This base joins the two sides of a small rover and carries its batteries and boards, taking 50 N down at its middle beside warm motor drivers; two are needed a year. From the middle of the rocker axis (x back, y right, z up, mm), the sides span x −80/60 and z −24.5/23.5, with inner faces at y ±41.5, 3 deep rear rebates, and screws at z −18.5, x −75/−12/12/51. Battery holders (screws x −47/−12, y ±20.6) and a power board (x 19.5/50.5, y ±24) sit at z −14.5, a switch box (x −83.5, y 22.3/44.3) at z −19.5 over x −103/−80, y 19/47.5, and three drivers with holes on a 37 square centre at z 2.5, two behind at y ±22.5 and one ahead at y −6; their heat sinks stand out 26 from the boards' backs, and leads join the power board to all of them. The controller board lies above, its underside at z 25.5 over x 12.5/65.8, y −51.6/50, and needs rests under its rear edge at x 57.5, y ±38.

Bosses, ribs and lead ways in one piece suit filament printing. I choose PETG because it softens later than PLA and the drivers run warm. It prints on its underside.

The floor is 5 mm thick. Ribs 5 mm high lift the holders and the power board to their level and take the side screws in 12 mm pilot holes. Ducts cut through the ribs let leads run forward under the holders. At the ducts only the 5 mm floor is left: 50 N x 83 mm / 4 = 1.04 N m, which over a 40 mm strip, taken as solid, is about 6 MPa.

The 5 mm rear wall sits in the sides' rebates. Two windows, 12 x 18 mm, pass the rear drivers' plugs. Driver bosses stand 4.5 mm out with 45° undersides, so they need no support. A 30 mm ledge runs under the rear heat sinks and guards them from below; a second one carries the switch box.

The part in FreeCAD (millimetres):

```python
"""Floor."""

import FreeCAD as App
import Part
from FreeCAD import Vector

LEFT, RIGHT = -1, 1
SIDES = (LEFT, RIGHT)
UP, FORE, AFT = Vector(0, 0, 1), Vector(-1, 0, 0), Vector(1, 0, 0)
M25_CLEAR = 2.9
PILOT_3 = 2.3
SLIP = 0.2  # between printed pieces that are screwed together
FRONT, REAR, LEDGE_END = -80, 60, 90
BOTTOM, TOP = -24.5, 23.5
HALF_WIDTH, SIDE_T, RAIL = 47.5, 6, 10
INSIDE = HALF_WIDTH - SIDE_T
FLOOR_T, WALL_T, REBATE = 5, 5, 3
FLOOR_TOP = BOTTOM + FLOOR_T
RIB_TOP = BOTTOM + RAIL
WALL_X = REAR - WALL_T
RIB_W = 8
SIDE_SCREWS_X, SIDE_SCREW_Z, SIDE_PILOT_DEPTH = (-75, 51), -18.5, 12
WIRE_WINDOWS = [(-41, -29, -10, 8), (29, 41, -10, 8)]  # y0, y1, z0, z1 in the rear wall: each passes one driver's plug and its six wires
POST_T, POST_W = 8, 8  # the front driver's posts
DUCT_Y, PANEL_DUCT_Y, DUCT_LIP = (-12, 8), (17, 28), 2  # ways for leads through the ribs, under the holders
DECK_SCREW_Y = 38
BOX_FRONT = -103
BOX_LEFT = 19
BOX_BOSS = 6.5
BOX_SCREWS = [(FRONT - SLIP - BOX_BOSS / 2, y) for y in (BOX_LEFT + BOX_BOSS / 2, HALF_WIDTH - BOX_BOSS / 2)]
FOOT_X = 12
HOLDER_X = -29.5
HOLDER_W = 41
HOLDER_SCREW = 17.5
DRIVER_HOLES = 37
DRIVER_Z = 2.5
DRIVER_STAND = 4.5
REAR_DRIVER_Y, FRONT_DRIVER_Y = 22.5, -6
MEGA_LIFT = 2
POWER_AT = (35, 0)
POWER_HOLES = (31, 48)
POWER_REST = 2


def corners(length, width):
    return [(i * length / 2, j * width / 2) for i in (-1, 1) for j in (-1, 1)]


def block(x0, x1, y0, y1, z0, z1):
    return Part.makeBox(x1 - x0, y1 - y0, z1 - z0, Vector(x0, y0, z0))


def peg(d, length, places, way=UP):
    """Round pegs from these places along that way."""
    return [Part.makeCylinder(d / 2, length, Vector(*p), way) for p in places]


def countersunk(d, head_d, places):
    """Cutters for screw holes through the floor, with their heads at the bottom."""
    cutters = []
    for x, y in places:
        at = Vector(x, y, BOTTOM)
        cutters.append(Part.makeCylinder(d / 2, FLOOR_T, at))
        cutters.append(Part.makeCone(head_d / 2, d / 2, (head_d - d) / 2, at))
    return cutters


def driver_bosses(y, x, way):
    """Two bosses, one above the other, on a wall at x, with 45 degree undersides."""
    bosses = []
    width = POST_W - 1
    for z in (DRIVER_Z - DRIVER_HOLES / 2, DRIVER_Z + DRIVER_HOLES / 2):
        low, high, out = z - POST_W / 2 + 0.8, z + POST_W / 2 - 0.8, x + way * DRIVER_STAND
        outline = [(x - way, low - DRIVER_STAND), (x, low - DRIVER_STAND), (out, low), (out, high), (x - way, high)]
        points = [Vector(px, y - width / 2, pz) for px, pz in outline]
        face = Part.Face(Part.makePolygon(points + points[:1]))
        bosses.append(face.extrude(Vector(0, width, 0)))
    return bosses


rear_holes = [s * REAR_DRIVER_Y + k * DRIVER_HOLES / 2 for s in SIDES for k in (-1, 1)]
front_holes = [FRONT_DRIVER_Y + k * DRIVER_HOLES / 2 for k in (-1, 1)]
heights = [DRIVER_Z + k * DRIVER_HOLES / 2 for k in (-1, 1)]
wall_half = INSIDE + REBATE - SLIP

ledge = block(REAR + SLIP, LEDGE_END, -HALF_WIDTH, HALF_WIDTH, BOTTOM, FLOOR_TOP)
ledge = ledge.makeFillet(1.5, [
    e for e in ledge.Edges
    if e.CenterOfMass.x > LEDGE_END - 0.01 and abs(e.CenterOfMass.y) > HALF_WIDTH - 0.01 and e.BoundBox.ZLength > 1
])
floor = block(FRONT, REAR, -INSIDE, INSIDE, BOTTOM, FLOOR_TOP).multiFuse([
    block(REAR, REAR + SLIP, -wall_half, wall_half, BOTTOM, FLOOR_TOP),
    ledge,
    # Ledge for the switch box
    block(FRONT - SLIP, FRONT, BOX_LEFT, INSIDE, BOTTOM, FLOOR_TOP),
    block(BOX_FRONT, FRONT - SLIP, BOX_LEFT, HALF_WIDTH, BOTTOM, FLOOR_TOP),
]).removeSplitter()
floor = floor.cut(countersunk(M25_CLEAR, 5.1, BOX_SCREWS))

# Cross ribs take the side screws and carry the holders and the power board
ribs = [block(FRONT, FRONT + RAIL, -INSIDE, INSIDE, FLOOR_TOP, RIB_TOP)]
for x in (HOLDER_X - HOLDER_SCREW, -FOOT_X, FOOT_X, SIDE_SCREWS_X[1]):
    ribs.append(block(x - RIB_W / 2, x + RIB_W / 2, -INSIDE, INSIDE, FLOOR_TOP, RIB_TOP))
board_holes = [(POWER_AT[0] + x, POWER_AT[1] + y) for x, y in corners(*POWER_HOLES)]
ribs += peg(RIB_W, RIB_TOP - FLOOR_TOP, [(x, y, FLOOR_TOP) for x, y in board_holes[:2]])
floor = floor.multiFuse(ribs).removeSplitter()

# Room for the board's solder tails, and ways for the leads to the front driver and the switch box
floor = floor.cut([
    block(POWER_AT[0], WALL_X - POWER_REST, -(POWER_HOLES[1] - RIB_W) / 2, (POWER_HOLES[1] - RIB_W) / 2, FLOOR_TOP, RIB_TOP),
    block(FRONT + DUCT_LIP, POWER_AT[0], *DUCT_Y, FLOOR_TOP, RIB_TOP),
    block(FRONT + DUCT_LIP, FRONT + RAIL, *PANEL_DUCT_Y, FLOOR_TOP, RIB_TOP),
]).removeSplitter()

# Rear wall; its ends lie in the sides' rebates
wall = block(WALL_X, REAR, -wall_half, wall_half, BOTTOM, TOP)
wall = wall.cut([block(WALL_X, REAR, y0, y1, z0, z1) for y0, y1, z0, z1 in WIRE_WINDOWS])
floor = floor.fuse(wall).removeSplitter()
uprights = []
for y in rear_holes:
    uprights += driver_bosses(y, REAR, 1)
# Rests for the controller's rear edge
uprights += peg(WALL_T - 1, MEGA_LIFT, [(WALL_X + WALL_T / 2, s * DECK_SCREW_Y, TOP) for s in SIDES])
# Posts for the front driver
for y in front_holes:
    uprights.append(block(FRONT, FRONT + POST_T, y - POST_W / 2, y + POST_W / 2, RIB_TOP, TOP))
    uprights += driver_bosses(y, FRONT, -1)
floor = floor.multiFuse(uprights).removeSplitter()

# Pilot holes
through = DRIVER_STAND + POST_T
pilots = peg(PILOT_3, through, [(REAR + DRIVER_STAND, y, z) for y in rear_holes for z in heights], FORE)
pilots += peg(PILOT_3, through, [(FRONT - DRIVER_STAND, y, z) for y in front_holes for z in heights], AFT)
for s in SIDES:
    pilots += peg(PILOT_3, SIDE_PILOT_DEPTH, [(x, s * INSIDE, SIDE_SCREW_Z) for x in (*SIDE_SCREWS_X, -FOOT_X, FOOT_X)], Vector(0, -s, 0))
pilots += peg(PILOT_3, RAIL, [(HOLDER_X + k * HOLDER_SCREW, s * (HOLDER_W + SLIP) / 2, BOTTOM) for k in (-1, 1) for s in SIDES])
pilots += peg(PILOT_3, RAIL, [(x, y, BOTTOM) for x, y in board_holes])

result = floor.cut(pilots).removeSplitter()
Part.show(result)
```
